On the elbow of a welding robot stands a thin mast that holds an overhead wire conduit clear of the arm. The mast's foot needs a fitting that joins it to a flat bracket.

- Mast: aluminium tube, 50 mm outside, 2 mm wall, 2,040 mm long. Welding would soften it just where it is bent most.
- Bracket: aluminium plate 15 mm thick with a 17.5 mm hole, reached from below. Its top face is flat.
- Load: the conduit may pull with 50 N at the top. Tilted, the mast adds its own weight, about 125 N m at the foot in all, reversing with every arm move.
- It rides on the arm, so it should be light.
- Nothing should stick out beyond the tube's outside.
- Yearly need: 60.

A bonded plug keeps heat away from the tube's root, so the tube keeps its full strength. I turn it from 50 mm bar in 6061-T6, the same metal family as its neighbours.

The shank is 45.7 mm across in a 46 mm bore, which leaves 0.15 mm of adhesive all round. It is 120 mm long, so the moment presses on the bond with only 6 x 125,000/(45.7 x 120²) = 1.1 MPa. A 1 mm chamfer leads it into the tube.

A collar 10 mm high and 50 mm across carries the tube's end and is flush with its outside.

One M16 thread, 36 mm deep, takes a bolt from below. To keep the collar from gapping, the bolt needs about 8 x 125/0.05 = 20 kN. Two diameters of thread hold that easily in aluminium.

The model, in CadQuery:

```python
"""Mast spigot. Bolted to the bracket and bonded into the wire mast, whose root so keeps its temper."""

import cadquery as cq

MAST_D = 50
MAST_WALL = 2
SPIGOT_D, SPIGOT_L, SPIGOT_COLLAR, SPIGOT_THREAD = MAST_D - 2 * MAST_WALL - 0.3, 120, 10, 36
TAP_DRILL = {5: 4.2, 6: 5, 8: 6.8, 12: 10.2, 16: 14}
CHIP_ROOM = 4

result = (
    cq.Workplane("XY")
    .circle(MAST_D / 2)
    .extrude(SPIGOT_COLLAR)
    .faces(">Z")
    .workplane()
    .circle(SPIGOT_D / 2)
    .extrude(SPIGOT_L)
    .faces(">Z")
    .edges()
    .chamfer(1)
    .faces("<Z")
    .workplane()
    .cboreHole(TAP_DRILL[16], 16, SPIGOT_THREAD, depth=SPIGOT_THREAD + CHIP_ROOM)
)
```
